A vacuum frame for glass has a central hub with an arm on each side; this is one arm, and 120 are needed a year. Distances run outward from the hub's axis. The hub is a steel tube of 88 mm diameter, to which the arm is welded, with a stiffening plate over the joint out to 165 mm. A square sleeve, 52 mm inside and 60 mm long, slides along the arm and carries the cups. It is set by hand in steps of 100 mm from 663 mm inward to 263 mm, where a 7 mm locating point enters from one edge, square to the rear face, and an M8 screw in the rear face at 716 mm stops it running off. Half of an 800 kg pane, 3.9 kN, hangs at 702 mm. The frame lives outdoors.

The sleeve needs a straight square bar with 1 mm of play a side, so the arm is 50 mm stock tube, sawn to length and drilled. The wall follows from the load. Where the stiffening plate ends, 3.9 kN x 537 mm gives 2.1 kN m. Hot-finished S355 tube with a 6 mm wall has a section modulus of about 12,500 mm³, hence 168 MPa, half its yield. Hot-dip zinc suits outdoor use.

The inner end is coped to the 88 mm hub, so the weld follows a close joint all round. The outer end lies at 730 mm, just past the stop screw's hole.

Five index holes of 7.5 mm pierce only the wall that the point enters, from 663 to 263 mm, so the opposite wall stays whole over that length. A 10 mm hole also passes through both these walls near the outer end.

The zinc bath needs a way in and out beside the hub too. The hub shuts the arm's inner end and the nearest index hole is 219 mm from the hub, so with that hole alone trapped air would leave bare steel there, trapped liquid could spit in the bath, and rain would collect later. Each of these two walls therefore has a 12 mm hole 55 mm from the hub's axis, where the stiffening plate backs the arm. The load's moment there is 3.9 kN x 647 mm, or 2.5 kN m. Less both holes, the tube's section modulus is about 9,700 mm³, so even without the plate it would see 260 MPa, under its yield of 355 MPa.

The model, in CadQuery:

```python
"""Crossbar."""

import math
import cadquery as cq

HOUSING_D = 88
BAR = (50, 6)
BAR_CORNER = 9
BAR_END = 730
DOUBLER_END = 165
UPRIGHT_Y = 663
SLEEVE_L = 60
BAR_STOP_Y = 716
INDEX_D = 7.5
INDEX_PITCH = 100
VENT_D = 12
VENT_Z = 55  # beside the weld to the hub


def tube(w, h, wall, length, corner=None):
    """Hollow section along z from 0; its corners are those of EN 10219 unless given."""
    corner = corner or 2 * wall
    bore = (
        cq.Workplane("XY")
        .rect(w - 2 * wall, h - 2 * wall)
        .extrude(length)
        .edges("|Z")
        .fillet(corner - wall)
    )
    return cq.Workplane("XY").rect(w, h).extrude(length).edges("|Z").fillet(corner).cut(bore)


BAR_START = math.floor(math.sqrt(HOUSING_D**2 - BAR[0] ** 2) / 2)

housing = cq.Workplane("YZ").circle(HOUSING_D / 2).extrude(BAR[0], both=True)
cross_hole = cq.Workplane("XZ").center(0, BAR_END - 16).circle(10 / 2).extrude(BAR[0], both=True)
# vents and drains the zinc bath
vent = cq.Workplane("XZ").center(0, VENT_Z).circle(VENT_D / 2).extrude(BAR[0], both=True)
stop_hole = cq.Workplane("YZ").center(0, BAR_STOP_Y).circle(8 / 2).extrude(BAR[0])
index_holes = (
    cq.Workplane("XZ")
    .pushPoints([(0, z) for z in range(UPRIGHT_Y, DOUBLER_END + SLEEVE_L // 2, -INDEX_PITCH)])
    .circle(INDEX_D / 2)
    .extrude(BAR[0])
)

result = (
    tube(BAR[0], *BAR, BAR_END - BAR_START, BAR_CORNER)
    .translate((0, 0, BAR_START))
    .cut(housing)
    .cut(cross_hole)
    .cut(vent)
    .cut(stop_hole)
    .cut(index_holes)
)
```
